This part covers and seals the power connection on a servo motor's flat frame to IP65, and anchors the lead against pull, push and twist. The datum is midway between its two M3 threads, 26.4 mm apart across the frame; x runs rearward. Under it lie a slot for the phase plug, 15 × 4 mm, at x = 11, and an earth screw at x = 9, 11.5 mm to one side. A seam in the housing crosses at x = 16.5 and must not become a leak path. A 1 mm gasket is to be squeezed to 0.8 mm. The 6.5 mm lead enters from the front, 4.7 mm above the squeezed gasket, through a rubber bush with a neck 9.7 mm wide. Behind the bush the lead carries a hexagon ferrule, 8 mm across flats, 8.8 mm over corners and 4 mm long. Height above the gasket is limited to 19 mm; 60,000 a year.

The cap has to be stiff, insulating and full of inner detail, so it is moulded in flame-retardant PBT with 30% glass and parted at its rim. It is 31 mm long, 36 mm wide and 12.2 mm high, with 2 mm walls.

The front wall has an arch 9.4 mm wide that squeezes the bush. Behind it a rigid pocket straddles the ferrule: two 1.4 mm walls, 4.1 mm apart, take pull and push, and cheeks 8.1 mm apart stop the hexagon from turning. Both pocket walls are open below, so the cap drops over a finished lead.

The rear wall lies beyond the housing seam. A rib 1.6 mm thick at x = 14.5 therefore presses the gasket on the frame ahead of the seam and closes that path.

Two feet 0.8 mm high stop the gasket's squeeze. The screws sit in side bays on seats 5.4 mm up, which keeps them short, and outer walls have 1.5 degrees of draft.

The part in CadQuery (millimetres):

```python
"""Power cap."""

import math
import cadquery as cq

DRAFT = 1.5
CORE_DRAFT = 1
LEAD = 0.5
CLEAR = {2.2: 2.4, 3: 3.4, 4: 4.5}  # clearance holes
WALL = 2
CAP_FRONT = -12
CAP_REAR = 19
CAP_TOP_REAR = 11.5
CAP_W, CAP_TOP_W, CAP_H, CAP_SHOULDER, CAP_SEAT = 36, 29, 12.2, 5.7, 5.4
CAP_SCREWS, CAP_NOTCH_W, CAP_EDGE_R = 26.4, 6.6, 0.8
CAP_GAP = 0.8
BUSH_W = 9.4
BUSH_IN = 2.5
BUSH_AXIS = 4.7
CAP_RIB_AT, CAP_RIB_T = 14.5, 1.6  # presses the gasket on the frame, ahead of the housing's seam
CAP_FOOT, CAP_FOOT_AT = (2, 3), 6.5  # stops the gasket's squeeze
ANCHOR_WALL, ANCHOR_PLAY = 1.4, 0.1  # the pocket that holds the ferrule
LEAD_D = 6.5
FERRULE, FERRULE_CORNERS = (6.1, 8, 4), 8.8  # bore, flats, length; crimped to a hexagon on the lead's jacket behind the bush


def tan(degrees):
    return math.tan(math.radians(degrees))


def cap_block(wall=0.0):
    """The power cap as a solid, or the room in it: x runs to the rear, z up from the gasket."""
    top, shoulder, lean = CAP_H - wall, CAP_SHOULDER - wall / 3, tan(DRAFT)
    half, front, rear = CAP_W / 2 - wall, CAP_FRONT + wall, CAP_REAR - wall
    right = [(half, 0), (half - shoulder * lean, shoulder), (CAP_TOP_W / 2 - wall / 2, top)]
    side = [(front, 0), (rear, 0), (rear - shoulder * lean, shoulder), (CAP_TOP_REAR - wall / 3, top), (front + top * lean, top)]
    profile = cq.Workplane("XZ").polyline(side).close().extrude(CAP_W, both=True)
    return (
        cq.Workplane("YZ")
        .polyline([*right, *[(-y, z) for y, z in reversed(right)]])
        .close()
        .extrude(CAP_W, both=True)
        .intersect(profile)
        .edges("not <Z")
        .fillet(CAP_EDGE_R)
    )


def screw_bays(wide, depth, draft):
    """Room round the cap's two screws, open to the sides."""
    return (
        cq.Workplane("XY", origin=(0, 0, CAP_H))
        .rarray(1, CAP_SCREWS + 2 * CAP_NOTCH_W, 1, 2)
        .slot2D(2 * CAP_NOTCH_W + wide, wide, 90)
        .extrude(-depth, taper=draft)
    )


def arch(wide, radius, x, length):
    """The bush's shape, standing on the gasket."""
    foot = wide / 2 + BUSH_AXIS * tan(DRAFT)
    return (
        cq.Workplane("YZ", origin=(x, 0, 0))
        .moveTo(-wide / 2, BUSH_AXIS)
        .lineTo(-foot, 0)
        .lineTo(foot, 0)
        .lineTo(wide / 2, BUSH_AXIS)
        .threePointArc((0, BUSH_AXIS + radius), (-wide / 2, BUSH_AXIS))
        .close()
        .extrude(length)
    )


ANCHOR_AT = CAP_FRONT + WALL + BUSH_IN
ANCHOR_L, ANCHOR_W = (size + ANCHOR_PLAY + 2 * ANCHOR_WALL for size in (FERRULE[2], FERRULE[1]))

foot_w, foot_l = CAP_FOOT
flare = 2 * CAP_H * tan(CORE_DRAFT / 2)  # what the ribs gain in thickness up to the cap's top
ceiling = cq.Workplane("XY", origin=(0, 0, CAP_H))
rib = (
    ceiling.center(CAP_RIB_AT, 0)
    .rect(CAP_RIB_T + flare, CAP_W + flare)
    .extrude(-CAP_H, taper=CORE_DRAFT / 2)
)
feet = (
    ceiling.rarray(1, 2 * CAP_FOOT_AT + WALL / 2, 1, 2)
    .rect(foot_w + flare, foot_l + WALL / 2 + flare)
    .extrude(-CAP_H, taper=CORE_DRAFT / 2)
)

# The lead's anchorage: two walls take the ferrule's pull and push, two cheeks its twist
anchor = (
    cq.Workplane("XY", origin=(ANCHOR_AT + ANCHOR_L / 2, 0, CAP_H))
    .rect(ANCHOR_L + flare, ANCHOR_W + flare)
    .extrude(-CAP_H, taper=CORE_DRAFT / 2)
)
pocket_h = BUSH_AXIS + FERRULE_CORNERS / 2 + ANCHOR_PLAY
pocket_flare = 2 * pocket_h * tan(CORE_DRAFT / 2)
pocket = (
    cq.Workplane("XY", origin=(ANCHOR_AT + ANCHOR_L / 2, 0, 0))
    .rect(ANCHOR_L - 2 * ANCHOR_WALL + pocket_flare, ANCHOR_W - 2 * ANCHOR_WALL + pocket_flare)
    .extrude(pocket_h, taper=CORE_DRAFT / 2)
)

room = (
    cap_block(WALL)
    .cut(screw_bays(CAP_NOTCH_W + 2 * WALL, CAP_H, DRAFT))
    .cut(rib)
    .cut(feet)
    .cut(anchor)
    .union(pocket)
    .union(arch(LEAD_D + ANCHOR_PLAY, (LEAD_D + ANCHOR_PLAY) / 2, ANCHOR_AT - LEAD, ANCHOR_L + 2 * LEAD))
)

stops = (
    cq.Workplane("XY", origin=(0, 0, -CAP_GAP))
    .rarray(1, 2 * CAP_FOOT_AT, 1, 2)
    .box(foot_w, foot_l, CAP_GAP, centered=(True, True, False))
)
screw_hole = cq.Solid.makeCone(CLEAR[3] / 2 + 0.1, CLEAR[3] / 2, CAP_SEAT)
screw_holes = (
    cq.Workplane("XY")
    .rarray(1, CAP_SCREWS, 1, 2)
    .eachpoint(lambda loc: screw_hole.moved(loc))
)

cap = (
    cap_block()
    .cut(room)
    .union(stops)
    .cut(screw_bays(CAP_NOTCH_W + LEAD / 2, CAP_H - CAP_SEAT, CORE_DRAFT))
    .cut(arch(BUSH_W, BUSH_W / 2, CAP_FRONT, 2 * WALL))
    .cut(screw_holes)
)

result = cap
```
